Vacuum has to pass through a column that extends by 830 mm. This is the fixed, inner half of the telescopic air line; a wider pipe with a seal at its foot slides up and down over it.

Heights are from the floor of the socket it stands in:
- socket: 38.3 mm bore, 30 mm deep, airtight joint;
- sliding side: guide bore 38.4 mm, with a 3 mm thick O-ring in a groove of 43.2 mm diameter, and above that a pipe of 40 mm bore;
- the O-ring travels from 285 to 1,115 mm, with 6 mm more at either end;
- nothing above 1,690 mm;
- flow 50 m³/h at up to 600 mbar of vacuum, perhaps with damp air.

The seal is pushed on blind at assembly and must survive that. Need: 60 a year.

An O-ring runs on the outside for the machine's whole life, so the surface decides the material: stainless tube, which damp air won't pit, polished for the seal. Drawn tube of 38 x 2 mm fits socket and guide without turning. Its 34 mm bore carries 13.9 l/s at 15 m/s.

The length is 1,220 mm. At full height, overrun included, the seal still sits 99 mm below the top, so it can't run off the end.

For blind assembly the last 4 mm are ground to a taper ending at 36 mm. In its groove the O-ring leaves 43.2 - 2 x 3 = 37.2 mm free, so a centred tip enters before it touches the rubber, with 0.6 mm to spare a side. The guide lets the pipe stand (38.4 - 38) / 2 = 0.2 mm off centre, which still leaves 0.4 mm. A taper of the same slope but only 2 mm long would end at 37 mm, with 0.1 mm to spare a side, and its edge could catch the rubber by 0.1 mm and cut it. The lower end is cut square, to be bonded into the socket. Apart from sawing, that taper and the polish are the only work on it.

The model, in build123d:

```python
"""Stand pipe."""

import functools
from build123d import *

BLOCK_Z = 345
BLOCK_H = 85
PIPE_D = 38
PIPE_T = 2
PIPE_SEAT = 30
PIPE_TOP = 1620
PIPE_LEAD, PIPE_TIP = 4, 36  # leads the stand pipe through its O-ring, even off centre
PIPE_Z = BLOCK_Z + BLOCK_H - PIPE_SEAT


def outline(*points):
    """The half section of a round piece, from (diameter, z) or (diameter, z, chamfer)."""
    places, path = [Vector(p[0] / 2, p[1]) for p in points], []
    for k, here in enumerate(places):
        near = places[k - 1], places[(k + 1) % len(places)]
        path += [here + (p - here).normalized() * points[k][2] for p in near] if len(points[k]) > 2 else [here]
    with BuildSketch(Plane.XZ) as section:
        Polygon(*path, align=None)
    return section.sketch


@functools.cache
def turned(*points):
    with BuildPart() as piece:
        revolve(outline(*points), Axis.Z)
    return piece.part


bore, top = PIPE_D - 2 * PIPE_T, PIPE_TOP - PIPE_Z

result = turned((bore, 0), (PIPE_D, 0), (PIPE_D, top - PIPE_LEAD), (PIPE_TIP, top), (bore, top))
```
